- Carries one side of a swinging robot link on the fixed cheek of its fork, and lets cables through along the joint's axis.
- Datum: the cheek's machined outer face, z = 0, positive inward.
- Cheek: flat seat 90 mm across, bore 68 H7, 9 mm thick, six M4 threads on a 77 mm circle.
- Link: ball bearing 50 × 65 × 7 in its hub, from z = 11 to 18. That position varies a little from arm to arm, and its axis may lie 0.05 mm off the cheek's bore.
- A laminated shim, 50 × 54 mm and up to 1 mm thick, is available.
- Cables: a bundle about 22 mm across, which bends away at 27 mm radius just outside.
- Load: up to 4.8 kN radially, reversing.
- It goes in from outside, after the link.
- Yearly need: 400, two per arm.

The bearing's place is not exact, so the trunnion must find its own. Its pilot is 67.8 mm in the 68 mm bore: it centres itself in the bearing, retaining compound then fills the gap, and six M4 screws hold the 86 mm flange. The 4.5 mm screw holes allow the same shift.

The shoulder behind the bearing stops at z = 10.5. That leaves 0.5 mm nominally for the shim, which is peeled to suit each pair of castings.

The bore is 42 mm, wide enough for the bundle to start its bend inside. The journal keeps a 4 mm wall. At its root the load acts 4 mm out: 4,800 × 4 / 6,160 mm³ = 3 MPa of bending. Shear counts for more in so short a stub: 2 × 4,800 / 578 mm² = 17 MPa at its peak. Aluminium 6061-T6 bears about 55 MPa of reversing shear, so it is ample and light. The journal is 0.015 mm under 50, to slide into the inner ring by hand. All of it is round, so it is turned from bar and drilled. It stays bare: an anodic coat of 0.01 mm would add about as much to the journal's diameter, and take most of its slide.

CAD program (build123d, mm):

```python
"""Fork trunnion."""

import math
from collections import namedtuple
from build123d import *

LEAD_IN = 0.5
SLIDE = 0.015
FLOAT = 0.2  # off a trunnion's pilot: it centres itself in its bearing, and retaining compound sets it there
FITTING = 0.5
FORK_GAP, FORK_WALL = 2, 9  # between the link's hub and the cheek; the cheek's thickness


def polar(r, angle, about=(0, 0)):
    return about[0] + r * math.cos(math.radians(angle)), about[1] + r * math.sin(math.radians(angle))


def ring_of(d, count, first=None, about=(0, 0)):
    """Evenly spaced spots on a circle; by default an even number of them straddles the x axis."""
    return [polar(d / 2, (180 / count if first is None else first) + 360 * k / count, about) for k in range(count)]


def circle_of(pattern, about=(0, 0)):
    """The spots of a bolt circle (across, count, thread, and the first one's angle if they don't straddle the x axis)."""
    return ring_of(*pattern[:2], *pattern[3:], about=about)


PITCH_OF = {3: 0.5, 4: 0.7, 5: 0.8, 6: 1, 8: 1.25}
CLEAR = {3: 3.4, 4: 4.5, 5: 5.5, 6: 6.6, 8: 9, 10: 11}
FORK_BEARING = (50, 65, 7)
Trunnion = namedtuple("Trunnion", "flange thick bolts pilot wall bearing bore")
FORK_TRUNNION = Trunnion(flange=86, thick=5, bolts=(77, 6, 4), pilot=68, wall=FORK_WALL, bearing=FORK_BEARING, bore=42)


def polygon(points, on=Plane.XY):
    return Wire.make_polygon([on.from_local_coords(p) for p in points])


def spun(profile):
    """The solid of a half section (r, z) about z."""
    return Solid.revolve(Face(polygon(profile, Plane.XZ)), 360, Axis.Z)


Cut = namedtuple("Cut", "kind way at spots d depth above cored island frame", defaults=[0, None])
WAYS = {"+X": (1, 0, 0), "-X": (-1, 0, 0), "+Y": (0, 1, 0), "-Y": (0, -1, 0), "+Z": (0, 0, 1), "-Z": (0, 0, -1)}
DRILL_POINT, JIG_POINT = 140, 118  # what lies aslant is drilled through a jig


def point(way, at, spot):
    """A spot on a face; its two figures are the other two of x, y and z, in that order."""
    figures = list(spot)
    figures.insert("XYZ".index(way[1]), at)
    return Vector(*figures)


def on_face(way, at, spot=(0, 0), x_way=None):
    return Plane(point(way, at, spot), x_dir=x_way or ((0, 1, 0) if way[1] == "X" else (1, 0, 0)), z_dir=WAYS[way]).location


def drilled(way, at, spots, d, depth, above=1):
    return Cut("drill", way, at, spots, d, depth, above, 0)


def place_of(cut, spot):
    return (Location() if cut.frame is None else cut.frame) * on_face(cut.way, cut.at, spot)


def cutter(cut):
    r, deep = cut.d / 2, cut.depth
    tip = lambda radius: radius / math.tan(math.radians((DRILL_POINT if cut.frame is None else JIG_POINT) / 2))
    if cut.kind == "tap":
        core, full = r - PITCH_OF[cut.d] / 2, deep + 3 * PITCH_OF[cut.d]
        wall = [(r, cut.above), (r, -deep), (core, -deep), (core, -full), (0, -full - tip(core))]
    elif cut.kind == "bore":
        wall = [(r + LEAD_IN + cut.above, cut.above), (r, -LEAD_IN), (r, -deep), (0, -deep)]
    elif cut.island:
        inner = cut.island / 2
        return spun([(inner - LEAD_IN, cut.above), (r, cut.above), (r, -deep), (inner, -deep), (inner, -LEAD_IN), (inner - LEAD_IN, 0)])
    elif cut.kind == "sink":
        wall = [(r, cut.above), (r, 0), (0, -r)]
    else:
        wall = [(r, cut.above), (r, -deep), (0, -deep - (0 if cut.kind == "mill" else tip(r)))]
    return spun([(max(r, cut.island / 2), z) for r, z in [(0, cut.above), *wall]])


def machine(cuts):
    """Cuts these features into the part that is being built: seats first, then holes."""
    for kinds in (("mill",), ("bore",), ("drill", "tap", "ream"), ("sink",)):
        tools = [tool.moved(place_of(cut, spot)) for cut in cuts.values() if cut.kind in kinds for tool in [cutter(cut)] for spot in cut.spots]
        if tools:
            add(tools, mode=Mode.SUBTRACT)


def broken(profile, size=LEAD_IN):
    """An anticlockwise half section with its outer corners chamfered."""
    out = []
    for before, here, after in zip(profile[-1:] + profile, profile, profile[1:] + profile[:1]):
        a, b = Vector(here) - Vector(before), Vector(after) - Vector(here)
        if here[0] > 0 and a.normalized().cross(b.normalized()).Z > 0.99:
            cut = min(size, a.length / 3, b.length / 3)
            out += [(round(p.X, 4), round(p.Y, 4)) for p in (Vector(here) - a.normalized() * cut, Vector(here) + b.normalized() * cut)]
        else:
            out.append(here)
    return out


def trunnion_profile(t):
    """z = 0 is the flange's seat on the cheek."""
    pilot, journal, bore = (t.pilot - FLOAT) / 2, (t.bearing[0] - SLIDE) / 2, t.bore / 2
    shoulder, end = t.wall + FORK_GAP - FITTING, t.wall + FORK_GAP + t.bearing[2]
    return broken([(bore, -t.thick), (t.flange / 2, -t.thick), (t.flange / 2, 0), (pilot, 0), (pilot, t.wall), (journal + 2, t.wall), (journal + 2, shoulder), (journal, shoulder), (journal, end), (bore, end)])


def trunnion_cuts(t):
    return {"bolt holes": drilled("-Z", -t.thick, circle_of(t.bolts), CLEAR[t.bolts[2]], t.thick + 0.5)}


profile = trunnion_profile(FORK_TRUNNION)
cuts = trunnion_cuts(FORK_TRUNNION)

with BuildPart() as part:
    with BuildSketch(Plane.XZ):
        Polygon(*profile, align=None)
    revolve(axis=Axis.Z)
    machine(cuts or {})

result = part.part
```
